Each arm of a tray-carrying robot hangs on a block that plugs into a steel crossbeam. Distances run outward from the robot's middle, along the shoulder's axis. The beam is a square tube, 34 mm inside with 2 mm inner corners, and ends at 100 mm; its upper wall has 9 mm holes at 32 and 56 mm. The head's cables cross its middle and need 12 mm to each side.

At 155 mm a 4 mm steel arm link lies flat against the block. It has four 6.6 mm holes on a 20 mm square, and two reamed 5 mm holes 22 mm apart, one above the other. The tray's load twists the block with up to 48 N m and must not tilt the tray. 240 a year.

The block is milled on all four sides from 35 mm square 6061 bar, because 33 mm is not a stock size. Its corners are rounded to 2.5 mm, to clear the tube's. It slides into the 34 mm tube, led by a 1 mm chamfer, and runs from 18 to 155 mm, clear of the cables.

Two M8 threads in its upper face, 16 mm deep, let screws pull it flat against the tube's wall. The twist tries to roll it over its 14 mm half-flat: 48 N m / 14 mm, shared by two screws, is 1.7 kN each, which the threads bear easily. Twist in the bar itself is about 6 MPa.

The outer end has four M6 threads to clamp the link, and two 5 mm dowel holes, 15 mm deep. Screws in clearance holes could slip and let the tray sag. The dowels can't: even alone they take 48 N m / 22 mm = 2.2 kN. Their holes are reamed together with the link's.

The part in build123d (millimetres):

```python
"""Shoulder block. Plugs into the shoulder beam, led in by its chamfer; x is up, z outward."""

from build123d import *

BLOCK, BLOCK_CORNER, BLOCK_X, BLOCK_BOLTS, BLOCK_HOLES, BLOCK_LEAD = 33, 2.5, (18, 155), (32, 56), 20, 1
DOWEL = (5, 16)
SHOULDER_PIN = 11
PITCH = {3: 0.5, 4: 0.7, 5: 0.8, 6: 1, 8: 1.25}
TAP_DRILL = {3: 2.5, 4: 3.3, 5: 4.2, 6: 5, 8: 6.8}
DOWN = (Align.CENTER, Align.CENTER, Align.MAX)
CUT = Mode.SUBTRACT


def corners(x, y, at=(0, 0)):
    return [(at[0] + i * x, at[1] + j * y) for j in (-1, 1) for i in (-1, 1)]


def facing(point, way):
    """A place whose z points along way."""
    return Location(Plane(origin=point, z_dir=way))


def tapped(size, depth):
    """A blind thread down from the current places, drilled three pitches deeper."""
    Cylinder(size / 2, depth, align=DOWN, mode=CUT)
    Cylinder(TAP_DRILL[size] / 2, depth + 3 * PITCH[size], align=DOWN, mode=CUT)


BLOCK_THREAD, BLOCK_END_THREAD = 16, 14
BLOCK_SCREWS = corners(BLOCK_HOLES / 2, BLOCK_HOLES / 2)
BLOCK_PINS, PIN_DEEP = [(-SHOULDER_PIN, 0), (SHOULDER_PIN, 0)], 15

with BuildPart() as part:
    with BuildSketch(Plane.XY.offset(BLOCK_X[0])):
        RectangleRounded(BLOCK, BLOCK, BLOCK_CORNER)
    extrude(amount=BLOCK_X[1] - BLOCK_X[0])
    chamfer(part.faces().sort_by(Axis.Z)[0].edges(), BLOCK_LEAD)
    with Locations(*[facing((BLOCK / 2, 0, z), (1, 0, 0)) for z in BLOCK_BOLTS]):
        tapped(8, BLOCK_THREAD)
    with Locations((0, 0, BLOCK_X[1])):
        with Locations(BLOCK_SCREWS):
            tapped(6, BLOCK_END_THREAD)
        with Locations(BLOCK_PINS):
            Cylinder(DOWEL[0] / 2, PIN_DEEP, align=DOWN, mode=CUT)

result = part.part
```
